An M4 screw in the end of a motor shaft holds the resolver's rotor on its 9.5 mm seat, and this part passes the screw's force to that rotor. The rotor is 16 mm long and 22.7 mm across, with a 9.52 mm bore chamfered by 0.4 mm; the shaft ends 0.5 mm below the rotor's face, which is the datum. The screw is tightened to 2 Nm, about 2,500 N, and its head is 7 mm across. The resolver works with a 10 kHz magnetic field, which stray iron at its end could disturb. 5,000 a year.

A plain M4 washer is 9 mm across and would drop into the 9.52 mm bore. A wide one is only about 1 mm thick and would dish over the gap. So I make a thick one.

It is 13 mm across. Past the rotor's chamfer that leaves a bearing ring of about 37 mm², or 67 MPa under 2,500 N. At 3 mm thick, its bending stress is a ninth of that in a 1 mm washer. The bore is 4.3 mm, a close clearance on M4.

The material is 303 stainless, which is practically non-magnetic and cuts freely. Drilling, turning and parting take one set-up from bar. The outer edges have 0.3 mm chamfers on both faces, so it can go on either way round.

The part in build123d (millimetres):

```python
"""Resolver washer."""

from build123d import *

WASHER_BORE, WASHER_D, WASHER_T, WASHER_EDGE = 4.3, 13, 3, 0.3  # it clamps the resolver's rotor


def half_section(*points):
    """The half section of a round piece through (radius, z); a third number rounds that corner."""
    with BuildSketch(Plane.XZ) as section:
        Polygon(*[p[:2] for p in points], align=None)
        for r, z, radius in (p for p in points if len(p) == 3):
            fillet(section.vertices().sort_by_distance((r, z, 0))[0], radius)
    return section.sketch


def ring_section(bore, outside, z0, z1, inner=0, outer=0):
    """The half section of a ring, with chamfers on its bore and on its outside."""
    a, b = bore / 2, outside / 2
    corners = [(a, z0 + inner), (a + inner, z0), (b - outer, z0), (b, z0 + outer), (b, z1 - outer), (b - outer, z1), (a + inner, z1), (a, z1 - inner)]
    return half_section(*dict.fromkeys(corners))


bore = WASHER_BORE
outside = WASHER_D
length = WASHER_T
inner = 0
outer = WASHER_EDGE

with BuildPart() as ring:
    revolve(ring_section(bore, outside, 0, length, inner, outer), Axis.Z)

result = ring.part
```
